Design the left end frame of a three-roll sheet bender. Datum: middle of the foot's underside; (rearward, up) in mm.

- Base: M12 bolts from below at ±50.
- Lower and rear rolls: bushes 44 round, flats 31.9 apart and 42.5 long, with round 44 collars inside the machine. The lower slides upright, axis (15, 145 to 150). The rear slides along a line leaning 20° forward through (67, 190), from 45 below that point to 3 above.
- M12 adjusters: from the front at height 130.6, pushing a 10 mm pin; from below along the rear line.
- Top roll: a block 37.9 wide, 35.9 high at (15, 200), turning about an upright M12 screw; its flanks taper by 10° from the middle to both ends, to let it turn.
- Two fixed 16 mm gear shafts at (-26, 147.5) and (-24.6, 189.5); gears start 15 outside the frame.
- Gear cover: two M6 screws, front edge, heights 138 and 182, 8.5 in from the outer face.

Loads: 1400 N up on the block, 800 N down on the lower bush; 130 Nm when the top roll overhangs. 600 yearly.

So many seats at odd angles in one thick piece call for a casting: grey iron, sand cast, then milled, drilled, tapped and painted. It has at least 1° of draft, and 2 mm of stock on the feet and front edge.

The frame is 45 mm thick to guide the bushes' flats nearly over their full length. Their slots are 32 mm wide with 6.5 mm corner radii for the cutter, and recesses on the inner face take the collars. The block's window is 38 x 36 mm with relieved corners. When the roll overhangs, 130 Nm over a lever of some 30 mm presses about 4.3 kN on its edges, so 20 mm of iron stays above it, which also holds the pivot thread.

Two bosses stand 14.75 mm out to meet the gears, and give the shafts bores 49.5 mm deep. Set screws from the front edge lock them. Pockets 34 mm deep on either side of a rib lighten the lower half, above a 24 mm foot for the M12 threads.

CAD program (CadQuery, mm):

```python
"""Left frame: x to the rear and y up from the middle of the foot's underside, the outer face on z = 0."""

from math import acos, atan2, cos, radians, sin, tan
import cadquery as cq

ROLL_D = 50
ROLL_Y, TOP_H = 15, 200
GAP_MAX = 5
MID_H = TOP_H - ROLL_D - GAP_MAX / 2
REAR_Y, REAR_H, LEAN = 67, 190, 20
REAR_DOWN, REAR_UP = 45, 3
FRAME_IN, FRAME_T, FRAME_D, FRAME_H = 507, 45, 150, 240
FRAME_OUT, FRAME_X, FRONT = FRAME_IN + FRAME_T, FRAME_IN + FRAME_T / 2, -FRAME_D / 2
STOCK, DRAFT, PARTING, EDGE_R, CORNER_R = 2, 1, 6, 4, 6
BACK_WALL, SCREW_BOSS = 33, 88  # from the rear roll's axis: across its slot, and down it
LEFT_BROW = ((-30, FRAME_H), (FRONT - STOCK, 195))
ARCH_W, ARCH_H = 66, 10  # between the feet
POCKET_W, POCKET_H, POCKET_LOW, POCKET_DEPTH, RIB, RIB_SUNK = 53, 86, 24, 34, 10, 3  # alike in both frames
FOOT_BOLT_Y = 50
TOOLING_D, TOOLING_HOLES = 6.6, ((48, 120), (41, 170))  # for the screws that hold a frame on the mill
SLOT_W, SLOT_R = 32, 6.5  # for the bushes
RECESS_W, RECESS_DEPTHS = 52, (2, 3.5)  # for the collars, the rear ones with room to tilt for a cone
BUSH_D = 44
END_PLAY = 0.25
WEDGE_ANGLE = 40
WEDGE_H = MID_H - BUSH_D / 2 * cos(radians(WEDGE_ANGLE))
WEDGE_BORE, WEDGE_BORE_L, GAP_TAP = 10.2, 82, 53
ADJUST_D = 12
BLOCK_L = 58
BLOCK_W = 38
BLOCK_H = 36
RELIEF_R, RELIEFS = 6, (BLOCK_W - 8, BLOCK_H - 8)  # for the cutter, in the window's corners
SPOT_D, SPOT_H = 24, FRAME_H - STOCK  # spot face for the lock nut
MODULE = 2
ROLL_TEETH = 20
IDLER_TEETH = 21
FACE = 20
GEAR_HUB_L = 8
GEAR_IN = FRAME_X + BLOCK_L / 2 + 0.5
STUB_D, STUB_L, BOSS_D = 16, 70, 30
BOSS_H = GEAR_IN + GEAR_HUB_L - END_PLAY - FRAME_OUT
STUB_DEPTH = STUB_L - FACE - 2 * END_PLAY
MESH = MODULE * (ROLL_TEETH + IDLER_TEETH) / 2
IDLER_1 = (ROLL_Y - MESH, MID_H)
REACH = cq.Vector(ROLL_Y - IDLER_1[0], TOP_H - IDLER_1[1], 0)
SPREAD = acos((REACH.Length**2 + (MODULE * IDLER_TEETH) ** 2 - MESH**2) / (2 * REACH.Length * MODULE * IDLER_TEETH))
HEADING = atan2(REACH.y, REACH.x) + SPREAD
IDLER_2 = (IDLER_1[0] + MODULE * IDLER_TEETH * cos(HEADING), IDLER_1[1] + MODULE * IDLER_TEETH * sin(HEADING))
IDLERS = (IDLER_1, IDLER_2)
COVER_SCREW_IN, COVER_SCREW_L, COVER_SCREW_HS = 8.5, 16, (138, 182)
SIDES = (-1, 1)
REAR = cq.Location((REAR_Y, REAR_H, 0), (0, 0, 1), LEAN)  # the rear roll on a frame's face; y runs up its slot


def on_slot(across, along):
    return (REAR * cq.Location((across, along, 0))).toTuple()[0][:2]


SLOTS = (
    (cq.Location((ROLL_Y, MID_H, 0)), GAP_MAX),
    (REAR * cq.Location((0, (REAR_UP - REAR_DOWN) / 2, 0)), REAR_UP + REAR_DOWN),
)


def window():
    """Its corners are relieved for the top roll's block."""
    return (
        cq.Workplane("XY", origin=(ROLL_Y, TOP_H, 0))
        .rect(BLOCK_W, BLOCK_H)
        .extrude(FRAME_T)
        .rarray(*RELIEFS, 2, 2)
        .circle(RELIEF_R)
        .extrude(FRAME_T)
    )


def edge_hole(x, y, heading, d, depth, z=FRAME_T / 2, tap=0, tap_depth=0):
    """A hole drilled into a frame's edge; heading 0 runs to the rear, 90 up."""
    along = (cos(radians(heading)), sin(radians(heading)), 0)
    plane = cq.Plane((x, y, z), (0, 0, 1), along)
    thread = cq.Workplane(plane).circle(tap / 2).extrude(tap_depth)
    return cq.Workplane(plane).circle(d / 2).extrude(depth).union(thread)


FRAME_HOLES = [
    *[edge_hole(s * FOOT_BOLT_Y, 0, 90, 10.2, POCKET_LOW + 12, tap=12, tap_depth=POCKET_LOW + 8) for s in SIDES],
    edge_hole(FRONT, WEDGE_H, 0, WEDGE_BORE, WEDGE_BORE_L, tap=ADJUST_D, tap_depth=GAP_TAP),
    edge_hole(*on_slot(0, -SCREW_BOSS - 1), 90 + LEAN, 10.2, 32, tap=ADJUST_D, tap_depth=27)]
LEFT_HOLES = [
    edge_hole(ROLL_Y, SPOT_H, -90, 10.2, 32, tap=12, tap_depth=26),
    *[edge_hole(FRONT, y, 0, 6.8, x - FRONT, tap=8, tap_depth=x - FRONT - 4) for x, y in IDLERS],
    *[edge_hole(FRONT, y, 0, 5, COVER_SCREW_L + 1, z=COVER_SCREW_IN, tap=6, tap_depth=COVER_SCREW_L - 3) for y in COVER_SCREW_HS]]


def frame_casting(brow):
    """As cast, with stock on the feet and the front edge."""
    back = FRAME_D / 2
    heel = on_slot(BACK_WALL, -SCREW_BOSS)
    throat = (back, heel[1] - (heel[0] - back) * tan(radians(LEAN)))
    crown = (heel[0] - (FRAME_H - heel[1]) * tan(radians(LEAN)), FRAME_H)
    arch = [(-ARCH_W / 2, -STOCK), (2 - ARCH_W / 2, ARCH_H), (ARCH_W / 2 - 2, ARCH_H), (ARCH_W / 2, -STOCK)]
    toe = (FRONT - STOCK, -STOCK)
    rear_corners = cq.selectors.BoxSelector((back - 1, throat[1] - 1, -1), (heel[0] + 1, FRAME_H + 1, 1))
    outline = (
        cq.Sketch()
        .polygon([toe, *arch, (back, -STOCK), throat, heel, crown, *brow, toe])
        .vertices(-rear_corners)
        .fillet(CORNER_R)
        .reset()
        .vertices(rear_corners)
        .fillet(2 * CORNER_R)
    )
    pocket = cq.Sketch().rect(POCKET_W, POCKET_H).vertices().fillet(CORNER_R)
    over_rib = cq.Sketch().rect(2 * POCKET_W + RIB, POCKET_H).vertices().fillet(CORNER_R)

    # drawn out from the parting to each face with draft
    parting = cq.Workplane("XY", origin=(0, 0, PARTING))
    lower = parting.placeSketch(outline).extrude(-PARTING, taper=DRAFT)
    upper = parting.placeSketch(outline).extrude(FRAME_T - PARTING, taper=DRAFT)
    casting = lower.union(upper).faces("<Z or >Z").edges().fillet(EDGE_R)

    pocket_top = cq.Workplane("XY", origin=(0, POCKET_LOW + POCKET_H / 2, FRAME_T))
    pockets = (
        pocket_top.rarray(POCKET_W + RIB, 1, 2, 1)
        .placeSketch(pocket)
        .extrude(-POCKET_DEPTH, taper=2 * DRAFT)
        .faces("<Z")
        .edges()
        .fillet(EDGE_R)
    )
    sunk = pocket_top.placeSketch(over_rib).extrude(-RIB_SUNK, taper=2 * DRAFT)
    return casting.cut(pockets).cut(sunk)


def left_casting():
    boss = cq.Solid.makeCone(
        BOSS_D / 2 - 1, BOSS_D / 2, BOSS_H + STOCK, cq.Vector(0, 0, -BOSS_H - STOCK), cq.Vector(0, 0, 1)
    )
    bosses = cq.Workplane("XY").pushPoints(IDLERS).eachpoint(lambda loc: boss.moved(loc))
    return (
        frame_casting(LEFT_BROW)
        .union(bosses)
        .edges("%CIRCLE")
        .filter(lambda e: abs(e.Center().z) < 0.01 and abs(e.radius() - BOSS_D / 2) < 0.01)
        .fillet(EDGE_R - 1)
    )


# the feet, the front edge and the bosses are milled flat
milled = cq.Workplane("XY", origin=(FRONT, 0, -BOSS_H)).box(2 * FRAME_D, 2 * FRAME_H, 2 * FRAME_T, centered=False)
left = left_casting().intersect(milled)

for (middle, travel), depth in zip(SLOTS, RECESS_DEPTHS):
    face = cq.Workplane(cq.Plane(middle))
    slot = face.rect(SLOT_W, BUSH_D + travel).extrude(FRAME_T).edges("|Z").fillet(SLOT_R)
    recess = face.workplane(offset=FRAME_T).slot2D(travel + RECESS_W, RECESS_W, 90).extrude(-depth)
    left = left.cut(slot).cut(recess)

left = left.cut(window())

boss_face = cq.Workplane("XY", origin=(0, 0, -BOSS_H))
left = left.cut(boss_face.pushPoints(IDLERS).circle(STUB_D / 2).extrude(STUB_DEPTH))
# those in the bosses are to drive a stub shaft out
left = left.cut(boss_face.pushPoints([*TOOLING_HOLES, *IDLERS]).circle(TOOLING_D / 2).extrude(BOSS_H + FRAME_T))

for hole in FRAME_HOLES + LEFT_HOLES:
    left = left.cut(hole)

spot = cq.Workplane(cq.Plane((ROLL_Y, SPOT_H, FRAME_T / 2), (1, 0, 0), (0, 1, 0))).circle(SPOT_D / 2).extrude(STOCK)
left = left.cut(spot)

result = left
```
